The front of a bench robot below its deck needs a smooth cover, which also carries the stop button and is the sill for a sliding front pane.

Datum: x from the machine's middle, y from the deck's front edge (minus is forward), z from the bench.
- It fits between two side plates with inner faces at x ±283. Tapping screws of 4.2 mm come through them, lengthwise into the cover, at (y −96, z 90) and (y −65, z 111).
- Deck top: z 115. Cover and deck should meet without a step.
- The pane, 5 mm thick, about 1.4 kg and let down by hand, lands at y −57, z 120.
- Side rails lie behind the cover: up to z 108 from y −55 back, rising to z 111 at the deck's edge.
- Stop button: housing with a 30 mm spigot, its axis along y at x 0, z 55.
- Wiped with ethanol. 200 a year; a long mould can't be justified.

Everything except the button's hole can be the same from end to end, so I make the cover an extruded ABS profile, sawn to 566 mm. A die costs far less than a mould of that length.

The 3 mm wall starts level with the deck at z 115 and rises to a flat sill at z 120, where the pane lands. From there it slopes forward, thinning to 2.1 mm at the front corner, and curves back under, 3 mm thick again, to z 30. Its rear edge stops 1 mm from the deck, and its underside there, at z 112, clears the side rails.

The end screws need no added blocks. Two round ports, 8 mm outside with a 3.2 mm hole, run along the inside as part of the section, each tied to the wall by a rib. The screws cut their own thread in them.

The only other operation is a 30.2 mm hole for the button's spigot.

The model, in build123d:

```python
"""Fascia. The deck's front edge, the datum for y, lies at y = -235 here; x and z count from the datum."""

import math
from build123d import *

CUT = Mode.SUBTRACT
LEFT = (-1, 0, 0)
RIGHT = (1, 0, 0)
FRONT = (0, -1, 0)
BACK = (0, 1, 0)
UP = (0, 0, 1)
DECK_Y = (-235, 229)
DECK_TOP = 115
POST_X = (283, 295)
FASCIA_TOP, FASCIA_CURVE, FASCIA_WALL = 120, ((-347, 97), (-329, 60), (-290, 30)), 3
FASCIA_PORTS = ((-331, 90), (-300, 111))
BUTTON_Y = -336
BUTTON_Z = 55
BEZEL_D = 30
PANE_FOOT = -292


def span(middle, size):
    return middle - size / 2, middle + size / 2


def both(half):
    return -half, half


def facing(at, way):
    """The place of a screw or tool whose shank points along way."""
    return Plane(origin=at, z_dir=-Vector(way)).location


def outline(points):
    """A closed sketch through points (u, v) or (u, v, corner radius)."""
    ends = []
    for k, point in enumerate(points):
        before, at, after = (Vector(*p[:2]) for p in (points[k - 1], point, points[(k + 1) % len(points)]))
        radius = point[2] if len(point) > 2 else 0
        a, b = (before - at).normalized(), (after - at).normalized()
        half = math.acos(max(-1, min(1, a.dot(b)))) / 2
        if radius:
            reach = radius / math.tan(half)
            ends.append((at + a * reach, at + (a + b).normalized() * (radius / math.sin(half) - radius), at + b * reach))
        else:
            ends.append((at, None, at))
    edges = []
    for k, (start, middle, end) in enumerate(ends):
        if (start - ends[k - 1][2]).length > 1e-6:
            edges.append(Edge.make_line(ends[k - 1][2], start))
        if middle:
            edges.append(Edge.make_three_point_arc(start, middle, end))
    return Face(Wire(edges))


def rect(u, v, radius=0):
    return [(u[0], v[0], radius), (u[1], v[0], radius), (u[1], v[1], radius), (u[0], v[1], radius)]


def pad(axis, reach, sketch, mode=Mode.ADD, draft=0):
    """Extrudes a sketch, or points, along X (drawn in y, z), Y (in x, z) or Z (in x, y) from reach[0] to reach[1]."""
    plane, way = {"X": (Plane.YZ, RIGHT), "Y": (Plane.XZ, BACK), "Z": (Plane.XY, UP)}[axis]
    sketch = outline(sketch) if isinstance(sketch, list) else sketch
    extrude(Pos(Vector(way) * reach[0]) * (plane * sketch), amount=reach[1] - reach[0], dir=way, taper=draft, mode=mode)


def rounds(axis, reach, d, centres, mode=Mode.ADD):
    """Cylinders along an axis from reach[0] to reach[1], at centres given as for pad."""
    low = min(reach)
    places = [{"X": facing((low, u, v), LEFT), "Y": facing((u, low, v), FRONT), "Z": Pos(u, v, low)}[axis] for u, v in centres]
    with Locations(*places):
        Cylinder(d / 2, max(reach) - low, align=(Align.CENTER, Align.CENTER, Align.MIN), mode=mode)


def holes(axis, reach, d, centres):
    rounds(axis, reach, d, centres, CUT)


def fascia_curve(outward=0):
    """The arc of the fascia's front, or one that lies so far outside it."""
    arc = Edge.make_three_point_arc(*FASCIA_CURVE)
    return [arc.arc_center + (Vector(*p) - arc.arc_center) * (1 + outward / arc.radius) for p in FASCIA_CURVE]


def fascia_section():
    wall, rear, crest = FASCIA_WALL, DECK_Y[0] - 1, (-270, PANE_FOOT - 5)
    outer, inner = fascia_curve(), fascia_curve(-wall)
    inner[0] += Vector(0.3, -1.5)
    with BuildSketch() as section:
        with BuildLine():
            FilletPolyline((rear, DECK_TOP), (crest[0], FASCIA_TOP), (crest[1], FASCIA_TOP), outer[0], radius=15)
            ThreePointArc(*outer)
            Line(outer[2], inner[2])
            ThreePointArc(*inner)
            FilletPolyline(inner[0], (crest[1] + 0.6, FASCIA_TOP - wall), (crest[0], FASCIA_TOP - wall), (rear, DECK_TOP - wall), radius=12)
            Line((rear, DECK_TOP - wall), (rear, DECK_TOP))
        make_face()
        for y, z in FASCIA_PORTS:
            add(outline(rect(span(y, 2.5), (z, z + (12.5 if z < 100 else 6)))))
        with Locations(*FASCIA_PORTS):
            Circle(4)
            Circle(1.6, mode=CUT)
    return section.sketch


with BuildPart() as fascia:
    pad("X", both(POST_X[0]), fascia_section())
    holes("Y", (BUTTON_Y - 10, BUTTON_Y + 45), BEZEL_D + 0.2, [(0, BUTTON_Z)])

result = fascia.part
```
